Between the drive wheel of a low robot and the opening in its plastic body there is a gap that could catch fingers or loose strapping, and this part closes it from the outside. Seen from the axle, the tyre has a radius of 87.5 mm and can move up or down by 9 mm and sideways by about 1.5 mm; the body's opening has a radius of 105.5 mm; and a fixed arch of 3 mm sheet steel, 104 mm in outer radius over the upper half, offers its outer edge as a support. The floor lies 87.5 mm below the axle and must be cleared by 20 mm, knocks from feet are to be expected, and 600 parts are needed a year.

The gap has to be narrow, but the tyre moves mostly up and down. The opening is therefore an oval, not a circle: 184 mm wide and 199 mm high. That gives 4.5 mm beside the tyre and 12 mm above it, and more than 2 mm remain when the wheel is at the end of its travel.

The oval alone is not safe for fingers. A finger fits into 12 mm, and since the gap narrows to 4.5 mm toward both sides, the turning tyre can draw it in. Below the axle the gap opens again, to 9.4 mm at the ring's cut ends, with the same danger. The 9 mm of travel forbids a closer steel edge round the tyre, but not a cover in front of it, and the ring must not be used without one.

The cover is a second flat ring of 3 mm steel, 104 mm in outer and 75 mm in inner radius, cut off at the same height. The tyre stands 3 mm out past the guard ring, so a 5 mm spacer of the guard ring's own outline keeps the cover 2 mm clear of it. With the wheel 9 mm down, the top of the tyre is at 78.5 mm and the cover still overlaps it by 3.5 mm, so the gap stays shut. Four countersunk M4 x 12 screws with nylon patch, two at each side, where the guard ring is widest, go through cover and spacer into threads in the ring, and let both come off for a wheel change. Their heads lie flush; their tips reach 1 mm past the ring and stay 6 mm clear of the tyre. The cover stands 4 mm out past the robot's bumper, which makes the robot 8 mm wider.

Spacer and cover are pieces of their own, and are asked of the wheel guard's designer in the sizes above. Each needs four holes of 4.5 mm to match the ring's threads, 97 mm to either side of the axle and 12 mm above and below it; those in the cover are countersunk at 90 degrees to 9 mm.

Only from beneath, 22 mm over the floor, do the ring's cut ends leave their 9.4 mm open, since the wheel's travel needs the room. A finger can still be drawn in there, so hands must stay out from under a robot that can move.

The outside has a radius of 104 mm, flush with the arch that carries it, and leaves 1.5 mm to the body. The ring is 12 mm wide at the sides and narrows to 4.5 mm at the top. There it still covers the arch's 3 mm edge, to which it is welded. The weld starts 10 mm above the upper screws, which pass 1.3 mm inside the arch.

Below the axle it runs on round the tyre and is cut off level, 65.5 mm down, which leaves 22 mm to the floor. The guard ring itself is a flat 3 mm blank of mild steel, made in one laser cut, and its four holes are then tapped. It is coated after welding, with the threads plugged, so the joint is covered too; spacer and cover, cut from mild steel and coated alike, are screwed on after that.

The model, in CadQuery, is of the guard ring alone, with the four holes for the cover's screws:

```python
"""Guard ring."""

import cadquery as cq

FLOOR_Z = 22
SHEET = 3
WHEEL_R = 87.5
GUARD_R = 104
GUARD_PLAY = (4.5, 12)  # beside and over the tyre, which moves 1.5 back and 9 up to its end stop
COVER_SCREW = (97, 12)  # two at each side hold spacer and cover
COVER_THREAD = 4  # M4, drawn at its nominal size; the laser cuts 3.3 for the tap

below_floor = (
    cq.Workplane("XY")
    .box(2 * GUARD_R, GUARD_R, SHEET, centered=(True, False, False))
    .translate((0, FLOOR_Z - WHEEL_R - GUARD_R, 0))
)

result = (
    cq.Workplane("XY")
    .circle(GUARD_R)
    .slot2D(2 * (WHEEL_R + GUARD_PLAY[1]), 2 * (WHEEL_R + GUARD_PLAY[0]), 90)
    .extrude(SHEET)
    .cut(below_floor)
    .faces(">Z")
    .workplane(origin=(0, 0, 0))
    .rarray(2 * COVER_SCREW[0], 2 * COVER_SCREW[1], 2, 2)
    .hole(COVER_THREAD)
)
```
